- Holds the thrust bearings of a ball screw to the drive plate of a linear slide.
- Datum: screw axis, and the plate's inner face.
- Bearings: a matched pair, 32 outside and 18 long together, whose outer rings end 5 mm from the plate. A separate cap with four M4 threads on a 44 circle clamps them from the side away from the plate.
- A lock nut 25 across turns between the bearings and the plate's far side.
- Plate: 10 thick, with a 32 bore and four 4.8 holes on a 44 circle at 45° to the cap's threads. Screws enter from its far side.
- At assembly the screw itself finds the centre, up to 0.4 mm off the plate's bore.
- Thrust: 1050 N at peak, and 2.7 kN either way when the carriage hits its stops.
- Side load: a belt pulls the screw's end sideways with 170 N, 29 mm beyond the plate's inner face.
- Room: the base's decks stand 31 mm either side of the axis and rise to 15.5 mm below it. The top cover's underside lies 31 mm above the axis, and its two ribs, 22 to 30.5 mm either side of the axis, hang down to 21.5 mm above it.
- Yearly need: 600.

Bore, shoulder and mounting face must be true to one another, and everything but the screw holes is round. That makes it a turned part, in C45, blackened.

The bore is 32 H7 and 20 deep: 18 for the rings and 2 for the cap's spigot. Behind it the hole narrows to 27.5. This leaves a 2.25 mm shoulder for the outer ring and 1.25 mm round the lock nut.

The pilot is 31.2 across in the plate's 32 bore. It guides the housing in, yet lets it move 0.4 mm any way while the screw centres it. Four M4 threads, 8 deep, then clamp it. Sideways only friction holds it: at 2 N m the four screws press with about 10 kN, which at a friction of 0.15 holds 1.5 kN against the belt's 170 N.

The cap's screws also enter from the plate's side, midway between these threads. Their heads sink 10.5 mm, below the mounting face. In a 2.7 kN hit each of the four carries 675 N, a small part of what an M4 holds. The outside is 56, which leaves 2 mm of metal outside the sunk heads, more than 6 mm to the decks and 3 mm to the top cover.

The part in CadQuery (millimetres):

```python
"""Fixed bearing housing. z = 0 is the cap's end; the pilot at the other end enters the drive plate with play."""

import math
import cadquery as cq

EASE = 0.5  # lead-in chamfer of bores and spigots
PITCH = {3: 0.5, 4: 0.7, 5: 0.8, 6: 1}
CLEAR = {3: 3.4, 4: 4.5, 5: 5.5, 6: 6.6}
M4_SINK_D = 8
DRILL_POINT = 140
PAIR_D = 32
HOUSING_D, HOUSING_L, HOUSING_BORE_DEPTH, HOUSING_THROUGH_D = 56, 25, 20, 27.5
PILOT_D, PILOT_L = 32, 3
PILOT_PLAY = 0.8
HOUSING_PCD, HOUSING_THREAD, HOUSING_SINK = 44, 8, 10.5


def bolt_circle(pcd, start):
    """Four places on a circle."""
    return [(pcd / 2 * math.cos(math.radians(start + 90 * i)), pcd / 2 * math.sin(math.radians(start + 90 * i))) for i in range(4)]


def drill_depth(d, thread):
    return thread + 3 * PITCH[d]


def point_length(d):
    return d / 2 / math.tan(math.radians(DRILL_POINT / 2))


def tapped(d, thread):
    """The room of a blind tapped hole under z = 0: thread, core hole and drill point."""
    core, deep = d - PITCH[d], drill_depth(d, thread)
    return (
        cq.Workplane("XZ")
        .polyline([(0, 0), (0, -deep - point_length(core)), (core / 2, -deep), (core / 2, -thread), (d / 2, -thread), (d / 2, 0)])
        .close()
        .revolve(360, (0, 0, 0), (0, 1, 0))
    )


CAP_HOLES = bolt_circle(HOUSING_PCD, 0)
HOUSING_HOLES = bolt_circle(HOUSING_PCD, 45)

out, seat, through, pilot, top = HOUSING_D / 2, PAIR_D / 2, HOUSING_THROUGH_D / 2, (PILOT_D - PILOT_PLAY) / 2, HOUSING_L + PILOT_L
section = [
    (seat + EASE, 0),
    (out - EASE, 0),
    (out, EASE),
    (out, HOUSING_L - EASE),
    (out - EASE, HOUSING_L),
    (pilot, HOUSING_L),
    (pilot, top - EASE),
    (pilot - EASE, top),
    (through, top),
    (through, HOUSING_BORE_DEPTH),
    (seat, HOUSING_BORE_DEPTH),
    (seat, EASE),
]
housing = (
    cq.Workplane("XZ")
    .polyline(section)
    .close()
    .revolve(360, (0, 0, 0), (0, 1, 0))
    .copyWorkplane(cq.Workplane("XY", origin=(0, 0, HOUSING_L)))
    .pushPoints(CAP_HOLES)
    .cboreHole(CLEAR[4], M4_SINK_D, HOUSING_SINK)
)
for x, y in HOUSING_HOLES:
    housing = housing.cut(tapped(4, HOUSING_THREAD).translate((x, y, HOUSING_L)))

result = housing
```
